Each motor of our tracked robot sits in a box that stands out from the hull. The box is a U-shaped channel, open toward the wheel; this part closes that side. Take the hull's outer face and axle height as datum.

The channel's inner faces are 59 mm above and below, and it ends 98 mm out. The hull has slots 16.2 x 3.2 mm, upright, at 40 mm above and below. A 6 mm motor wall stands from 70 to 76 mm out, with tabs 8 mm high at 51 mm above and below; it takes a chain pull of 506 N, and its position sets the chain line. The chain leaves toward the wheel between 84 and 96 mm out. The motor's sliding plate, 84 mm high, also comes through, from 76 to 80 mm out. At the outer end, screw tips and the tap that cuts their threads come in at 52 mm above and below. We build 400 a year.

This is a flat closing plate that also works as a welding jig. I cut it by laser from 3 mm 5052-H32, 98 x 118 mm, to fit between the channel's faces.

Two tabs, 16 mm long and 3 mm proud, enter the hull's slots with 0.2 mm of play. Two slots of 6.2 x 8.2 mm take the motor wall's tabs with the same play. So the chain line comes from laser-cut edges, not from the welder's eye.

The outer edge has a notch 23 mm deep and 88 mm high. It begins 75 mm out, just inside the motor plate, and leaves that plate 2 mm above and below. The chain passes through the same opening.

Two small reliefs, 7 x 7 mm, keep the edge clear of the tap and the screw tips. The inside corners of notch and reliefs have a 2 mm radius.

The model, in CadQuery:

```python
"""Bridge wall."""

import cadquery as cq

SHEET = 3
THICK = 6
CLOSE_PLAY = 0.2
TRACK_W = 179
HULL_W = 127
HULL_H = 62
SIDE_W = 2 * TRACK_W - HULL_W
FRAME_W = SIDE_W - THICK
BRIDGE_DEPTH = FRAME_W - HULL_W
SIDE_SCREW_H = 52
FRAME_GAP = 88
MOTOR_WALL_W = 197
WALL_TABS = (16, 40)
ARM_TABS = (8, 51)
CHAIN_NOTCH = (23, FRAME_GAP)  # for the chain and the motor plate
TAP_RELIEF = 7  # in the bridge wall, behind two of the side screws
CEILING_H = HULL_H - SHEET

wall_tabs = (
    cq.Workplane("XY")
    .rarray(1, 2 * WALL_TABS[1], 1, 2)
    .rect(2 * SHEET, WALL_TABS[0])
    .extrude(SHEET)
)
arm_slots = (
    cq.Workplane("XY", origin=(MOTOR_WALL_W + THICK / 2 - HULL_W, 0, 0))
    .rarray(1, 2 * ARM_TABS[1], 1, 2)
    .rect(THICK + CLOSE_PLAY, ARM_TABS[0] + CLOSE_PLAY)
    .extrude(SHEET)
)
chain_notch = (
    cq.Workplane("XY", origin=(BRIDGE_DEPTH, 0, 0))
    .rect(2 * CHAIN_NOTCH[0], CHAIN_NOTCH[1])
    .extrude(SHEET)
    .edges("|Z")
    .fillet(2)
)
tap_reliefs = (
    cq.Workplane("XY", origin=(BRIDGE_DEPTH, 0, 0))
    .rarray(1, 2 * SIDE_SCREW_H, 1, 2)
    .rect(2 * TAP_RELIEF, TAP_RELIEF)
    .extrude(SHEET)
    .edges("|Z")
    .fillet(2)
)

wall = (
    cq.Workplane("XY")
    .box(BRIDGE_DEPTH, 2 * CEILING_H, SHEET, centered=(False, True, False))
    .union(wall_tabs)
    .cut(arm_slots)
    .cut(chain_notch)
    .cut(tap_reliefs)
)

result = wall
```
